The bed of our benchtop router is split into quarters, and this panel fills two of them, diagonally opposite: 600 a year. Each quarter is 480 x 500 mm, bounded by the frame on two sides and other panels on the other two. Work from the quarter's middle, with x toward the machine's side and y toward its end.

Underneath, slotted members run along x, with their M5 slots at y = -240, 0 and 240. A chip guard is fixed along the side edge with 3.5 mm tapping screws at x = 227, y = -92 and 224.

Users clamp boards with M6 screws, so provide M6 points no more than 150 mm apart, also across the joints. We stock a screw-in insert: 12 mm thread, 8.8 mm long, with a 14 x 1.2 mm flange. It must not pull out upward or touch the members.

The face gets skimmed by up to 1.5 mm once the machine runs, and no cutter may meet metal.

A bed that is skimmed flat and wears should be cheap and easy to cut: 12 mm MDF, drilled and cut out on a router. At 479.4 x 499.4 mm it leaves 0.6 mm at each joint.

Twenty-five 9 mm holes lie on a 100 x 95 mm grid. The widest gap, across a joint, is 120 mm. The inserts go in from below, so a clamp pulls their flanges against the board. Seats 15 mm across and 1.4 mm deep sink the flanges clear of the members. The inserts then end 1.8 mm under the face, below the deepest skim. The holes' mouths are countersunk to 11 mm.

Six M5 holes, 216 mm to each side, meet the three slots. Their 11 mm counterbores are 5.5 mm deep, so a head on a washer lies 1.75 mm down. At 0.5 N m a screw pulls about 500 N, which is 9 MPa under a 10 mm washer, so it is tightened gently.

Two 2.5 mm pilots take the guard's screws.

The model, in CadQuery:

```python
"""Bed panel left. Left, as seen from the nearer end of the frame."""

import cadquery as cq

SIDES = (-1, 1)
CLEAR = {3: 3.4, 4: 4.5, 5: 5.5}
HEAD_ROOM = 11  # a counterbore for an M5 head or its washer
CELL = 20
FRAME = 1000
INSIDE = FRAME - 2 * CELL
PANEL_W, PANEL_L, BED_T, SEAM = INSIDE / 2, FRAME / 2, 12, 0.6
BED_HOLES = [(100 * i, 95 * j) for i in range(-2, 3) for j in range(-2, 3)]
BED_HOLE_D, BED_MOUTH_D = 9, 11
BED_SCREWS = [(i * (PANEL_W / 2 - 24), j * (PANEL_L - CELL) / 2) for i in SIDES for j in (-1, 0, 1)]
BED_SCREW_D, BED_CBORE_D, BED_CBORE = CLEAR[5], HEAD_ROOM, 5.5  # on its washer, at 0.5 N m, a screw presses the board with 9 MPa
INSERT_SEAT_D, INSERT_SEAT = 15, 1.4  # the flanges are sunk in the underside, clear of the bearers
GUARD_SCREWS = [(13, 316 * (k - 1.5)) for k in range(4)]
PILOT_D = 2.5


def guard_pilots():
    """Pilot holes along a panel's outer edge, from the panel's middle."""
    return [(PANEL_W / 2 - u, y - PANEL_L / 2) for u, y in GUARD_SCREWS if y > 0]


panel = (
    cq.Workplane("XY")
    .rect(PANEL_W - SEAM, PANEL_L - SEAM)
    .extrude(-BED_T)
    .pushPoints(BED_HOLES)
    .cskHole(BED_HOLE_D, BED_MOUTH_D, 90)
    .pushPoints(BED_SCREWS)
    .cboreHole(BED_SCREW_D, BED_CBORE_D, BED_CBORE)
    .pushPoints(guard_pilots())
    .hole(PILOT_D)
)

insert_seats = (
    cq.Workplane("XY", origin=(0, 0, -BED_T))
    .pushPoints(BED_HOLES)
    .circle(INSERT_SEAT_D / 2)
    .extrude(INSERT_SEAT)
)

result = panel.cut(insert_seats)
```
